A ring is wanted between a robot's swivel gearbox and its turret. Datum: centre of the underside, z up, in mm. The fixed base lies 3 below.

- Gearbox, from below: Ø199 body rising 14; 14 M10 on Ø233.
- Turret: seat at z 50, bore Ø290; 12 M10 on Ø316, first at 15°, driven from below; 8 mm dowel at (0, 158).
- Motor, shaft down: axis x −84, face z 82, pilot Ø95, four M8 on Ø115, Ø42 pinion down to z 36.
- Ø132 gear below z 53. Its bearing, Ø90 × 10, ends at z 65.5; from z 66 a seal, Ø80 × 8, runs on a Ø60 tube.
- On top: M8 pillars (±14, 66); M6 earth studs (−100, 70), (82, 90).
- M8 grease nipple (21, 158, 25); mark plate, M3 at (±9, −173, 9).

Loads: 1,390 Nm swivel, 2,700 Nm overturning. Grease inside, weld dust outside. 300 yearly.

The ring is also the gear room's roof and the motor's seat, so one casting does all three. Sand-cast A356 suits 300 a year and keeps it light. One core forms the gear room, and the seats are milled.

Overturning puts 4 × 2,700 / (14 × 0.233) = 3.3 kN on a gearbox bolt. Aluminium threads need length, so these are 23 mm deep. The turret's bolt heads are sunk 10 mm, since the base is only 3 mm away.

A Ø290 spigot, 0.14 mm smaller than its bore, centres the turret. The roof is 14 mm thick and holds the bearing seat and seal in a central boss. The two M8 pillar holes go right through it to the grease, so the pillars must be set with thread locker, which seals them. The motor stands on a raised pad with a 56 mm hole, wide enough to tilt the pinion out.

Three curved pockets lighten the rim and end 6.5 mm above the gearbox's threaded holes.

The part in CadQuery (millimetres):

```python
"""Swivel housing, drawn where it sits in the robot: its underside, z 0 in the brief, lies at z 116 here."""

import math
import cadquery as cq

PITCH = {3: 0.5, 6: 1, 8: 1.25, 10: 1.5}  # ISO 261
TAP_DRILL = {3: 2.5, 6: 5, 8: 6.8, 10: 8.5}
CLEARANCE = {10: 11}  # ISO 273
COUNTERBORE = {10: 17.5}
STOCK = 3  # on the machined faces of castings
RING_PLAY = 0.14
HUB_PIN = (8, 20)

# AC servo motor
MOTOR_FRAME, MOTOR_PILOT, MOTOR_PCD = 100, 95, 115

# hollow cycloidal, size 100
UNIT_PCD, UNIT_COUNT, UNIT_BODY, UNIT_BELOW, UNIT_OUT = 233, 14, 199, 14, 54

MODULE = 1.5
SWIVEL_TEETH = (26, 86)
SWIVEL_CENTRES = MODULE * sum(SWIVEL_TEETH) / 2
DECK_TOP = 62
SLEEVE_D = 60
MARK_HOLES = [(-9, 0), (9, 0)]
MARK_Y, MARK_Z = -173, 125
RING_R, RING_LOW, RING_TOP = 171, DECK_TOP + UNIT_OUT, 166
RING_SPIGOT, RING_DECK, GEAR_ROOF = 290, 186, 172
MOTOR_X, MOTOR_Z = -SWIVEL_CENTRES, 198
GEAR_BEARING = (70, 90, 10)
SWIVEL_SEAL, SWIVEL_SEAL_Z, SEAL_BOSS_R, SEAL_BOSS_TOP = (SLEEVE_D, 80, 8), 182, 54, 194
TURRET_PCD, TURRET_PIN = 316, [(0, 158)]
SWIVEL_INLET = (21, 158, 141)  # grease nipple, sunk in the far side
DECK_SPOT, TURRET_EARTHS = RING_DECK - 1.5, [(-100, 70), (82, 90)]  # one earth wire comes up from the base, the other goes on to the robot's arm
PILLARS = [(-14, 66), (14, 66)]


def polar(r, angle):
    return r * math.cos(math.radians(angle)), r * math.sin(math.radians(angle))


def level(z, x=0):
    return cq.Workplane("XY", origin=(x, 0, z))


def turned(profile, x=0):
    """A solid turned about a vertical axis from (radius, z) points."""
    return cq.Workplane("XZ", origin=(x, 0, 0)).polyline(profile).close().revolve()


def tapped(places, m, thread, through=0):
    """Drills and taps holes at the places on the stack; thread: its depth."""
    return places.cboreHole(TAP_DRILL[m], m, thread, through or thread + 3 * PITCH[m])


def arc_slot(z, r):
    """The outline of a curved slot with round ends of radius r."""
    pitch, half = 122, 35
    (x, y), (dx, dy) = polar(pitch, half), polar(r, half + 90)
    return (
        level(z)
        .moveTo(*polar(pitch + r, -half))
        .threePointArc((pitch + r, 0), polar(pitch + r, half))
        .threePointArc((x + dx, y + dy), polar(pitch - r, half))
        .threePointArc((pitch - r, 0), polar(pitch - r, -half))
        .threePointArc((x + dx, -y - dy), polar(pitch + r, -half))
        .close()
        .val()
    )


def swivel_housing_casting():
    low, bore, spigot = RING_LOW - STOCK, UNIT_BODY / 2 - STOCK, RING_SPIGOT / 2 + STOCK
    casting = turned([
        (bore, low), (RING_R + 0.6, low), (RING_R - 1, RING_TOP + STOCK), (spigot, RING_TOP + STOCK),
        (spigot - 1, RING_DECK), (SEAL_BOSS_R, RING_DECK), (SEAL_BOSS_R - 1, SEAL_BOSS_TOP), (28, SEAL_BOSS_TOP),
        (29, GEAR_ROOF - STOCK), (48, GEAR_ROOF - STOCK), (52, GEAR_ROOF), (bore - 2, GEAR_ROOF),
    ])
    for rim, size in ((spigot - 1, 3), (SEAL_BOSS_R, 2), (SEAL_BOSS_R - 1, 2), (bore - 2, 6)):
        casting = (
            casting.edges()
            .filter(lambda e: e.geomType() == "CIRCLE" and abs(e.radius() - rim) < 0.01)
            .fillet(size)
        )

    # pad of the motor
    pad = cq.Sketch().rect(MOTOR_FRAME + 4, MOTOR_FRAME + 6).vertices().fillet(16)
    casting = casting.union(
        level(RING_DECK - 2, MOTOR_X).placeSketch(pad).extrude(MOTOR_Z + STOCK + 2 - RING_DECK, taper=2)
    )

    # pad of the zero mark
    foot = cq.Sketch().rect(36, 12).vertices().fillet(2)
    head = cq.Sketch().rect(34, 11).vertices().fillet(2)
    casting = casting.union(
        cq.Workplane("XY")
        .placeSketch(
            foot.moved(cq.Location(cq.Vector(0, MARK_Y + 4, low))),
            head.moved(cq.Location(cq.Vector(0, MARK_Y + 4.5, MARK_Z + 10))),
        )
        .loft(ruled=True)
    )

    # pockets that keep the rim light
    depth, draft = 37, 4
    top = RING_DECK + 1
    pocket = cq.Workplane(obj=cq.Solid.makeLoft(
        [arc_slot(top, 14), arc_slot(top - depth, 14 - depth * math.tan(math.radians(draft)))], True
    ))
    for middle in (-95, 0, 95):
        casting = casting.cut(pocket.rotate((0, 0, 0), (0, 0, 1), middle))
    return casting


housing = swivel_housing_casting()

# underside, with the seats of the reducer, the gear bearing and the seal
unit_r, bearing_r, seal_r, sleeve_r = UNIT_BODY / 2, GEAR_BEARING[1] / 2, SWIVEL_SEAL[1] / 2, (SLEEVE_D + 3) / 2
unit_top, seal_top = RING_LOW + UNIT_BELOW + 2, SWIVEL_SEAL_Z + SWIVEL_SEAL[2]
housing = housing.cut(turned([
    (0, RING_LOW - STOCK - 1), (RING_R + 10, RING_LOW - STOCK - 1), (RING_R + 10, RING_LOW),
    (unit_r + 1, RING_LOW), (unit_r, RING_LOW + 1), (unit_r, unit_top),
    (54, unit_top), (54, GEAR_ROOF),
    (bearing_r + 0.8, GEAR_ROOF), (bearing_r, GEAR_ROOF + 0.8), (bearing_r, SWIVEL_SEAL_Z),  # the outer ring floats
    (seal_r + 0.8, SWIVEL_SEAL_Z), (seal_r, SWIVEL_SEAL_Z + 0.8), (seal_r, seal_top),
    (sleeve_r, seal_top), (sleeve_r, SEAL_BOSS_TOP + 1), (0, SEAL_BOSS_TOP + 1),
]))
under = cq.Workplane(cq.Plane(origin=(0, 0, RING_LOW), xDir=(1, 0, 0), normal=(0, 0, -1)))
housing = tapped(
    housing.copyWorkplane(under).polarArray(UNIT_PCD / 2, 180 / UNIT_COUNT, 360, UNIT_COUNT), 10, 23
)
housing = (
    housing.copyWorkplane(under)
    .polarArray(TURRET_PCD / 2, 15, 360, 12)
    .cboreHole(CLEARANCE[10], COUNTERBORE[10], 10, RING_TOP + STOCK - RING_LOW)
)

# ring face and spigot
spigot_r = (RING_SPIGOT - RING_PLAY) / 2
housing = housing.cut(turned([
    (spigot_r, RING_TOP), (RING_R + 10, RING_TOP), (RING_R + 10, RING_DECK + 2),
    (spigot_r - 1, RING_DECK + 2), (spigot_r - 1, RING_DECK), (spigot_r, RING_DECK - 1),
]))

# seat of the motor
pilot_r = MOTOR_PILOT / 2
housing = housing.cut(level(MOTOR_Z, MOTOR_X).rect(MOTOR_FRAME + 30, MOTOR_FRAME + 30).extrude(STOCK + 1))
housing = housing.cut(turned([
    (0, 146), (28, 146), (28, MOTOR_Z - 5),  # wide enough to tilt the motor out
    (pilot_r, MOTOR_Z - 5), (pilot_r, MOTOR_Z - 0.8), (pilot_r + 0.8, MOTOR_Z), (0, MOTOR_Z),
], MOTOR_X))
housing = tapped(
    housing.copyWorkplane(level(MOTOR_Z, MOTOR_X)).polarArray(MOTOR_PCD / 2, 45, 360, 4), 8, 17
)

# earths and pillars on the deck
for places, d in ((TURRET_EARTHS, 34), (PILLARS, 18)):
    housing = housing.cut(level(DECK_SPOT).pushPoints(places).circle(d / 2).extrude(2))
housing = tapped(housing.copyWorkplane(level(DECK_SPOT)).pushPoints(TURRET_EARTHS), 6, 13)
housing = housing.copyWorkplane(level(DECK_SPOT)).pushPoints(PILLARS).hole(8, DECK_SPOT - GEAR_ROOF)

# dowel of the turret
housing = housing.copyWorkplane(level(RING_TOP)).pushPoints(TURRET_PIN).hole(HUB_PIN[0], HUB_PIN[1] / 2 + 0.5)

# grease inlet
inlet = cq.Workplane("ZX", origin=SWIVEL_INLET)
housing = housing.cut(inlet.circle(10).extrude(RING_R - SWIVEL_INLET[1]))
housing = tapped(housing.copyWorkplane(inlet).pushPoints([(0, 0)]), 8, 9, through=68)

# zero mark
mark = cq.Workplane("XZ", origin=(0, MARK_Y, MARK_Z))
housing = housing.cut(mark.rect(60, 40).extrude(3))
housing = tapped(housing.copyWorkplane(mark).pushPoints(MARK_HOLES), 3, 6)

result = housing
```
